Behind a small hatch in a robot's base sit the cells that keep its position counters alive. The joint under the hatch cover must keep dust and splashes out.

- Cover: flat steel sheet, only 2 mm thick, 120 × 116 mm, corners 7 mm.
- Frame: milled flat, with a central opening of 92 × 88 mm, corners 6 mm.
- Four M4 screws at the corners of a 106 × 102 mm rectangle about the same centre.
- The cover must not bow between its screws.
- IP54, 0 to 45 °C, welding fume; opened whenever cells are changed.
- One per robot, 400 a year.

The thin cover decides the material. Solid rubber would push back hard enough to bow a 2 mm sheet over the 106 mm between screws, and the joint would open mid-span. Closed-cell foam yields under a light load and still keeps water out.

The sheet is 2 mm thick and is squeezed to 1.2 mm, which leaves travel to follow an uneven cover. It is cut flat in one piece, so there is no joint to leak.

The outline follows the cover and the opening follows the frame, giving a band 14 mm wide all round. The 4.5 mm screw holes lie in its corners, with 4.75 mm of foam between them and the rim.

The model, in build123d:

```python
"""Battery gasket."""

from build123d import *

CLEARANCE = {3: 3.4, 4: 4.5, 5: 5.5, 6: 6.6, 8: 9, 10: 11, 12: 13.5, 16: 18}


def corners_of(at, size):
    return [(at[0] + i * size[0] / 2, at[1] + j * size[1] / 2) for i in (1, -1) for j in (1, -1)]


HATCH_WINDOW = (92, 88)
HATCH = (120, 116)
HATCH_SCREWS = (106, 102)
FOAM_SHEET = 2  # closed-cell CR foam, as cut; the cover squeezes it to 1.2, and the cover's screws go in with thread lock
HATCH_HOLES = corners_of((0, 0), HATCH_SCREWS)
outer = RectangleRounded(*HATCH, 7)
inner = RectangleRounded(*HATCH_WINDOW, 6)
holes = HATCH_HOLES
m = 4
dowels = ()
sheet = FOAM_SHEET

with BuildPart() as part:
    with BuildSketch():
        add(outer)
        add(inner, mode=Mode.SUBTRACT)
        with Locations(*holes):
            Circle(CLEARANCE[m] / 2, mode=Mode.SUBTRACT)
        for at in dowels:
            with Locations(at):
                Circle(CLEARANCE[6] / 2, mode=Mode.SUBTRACT)
    extrude(amount=sheet)

result = part.part
```
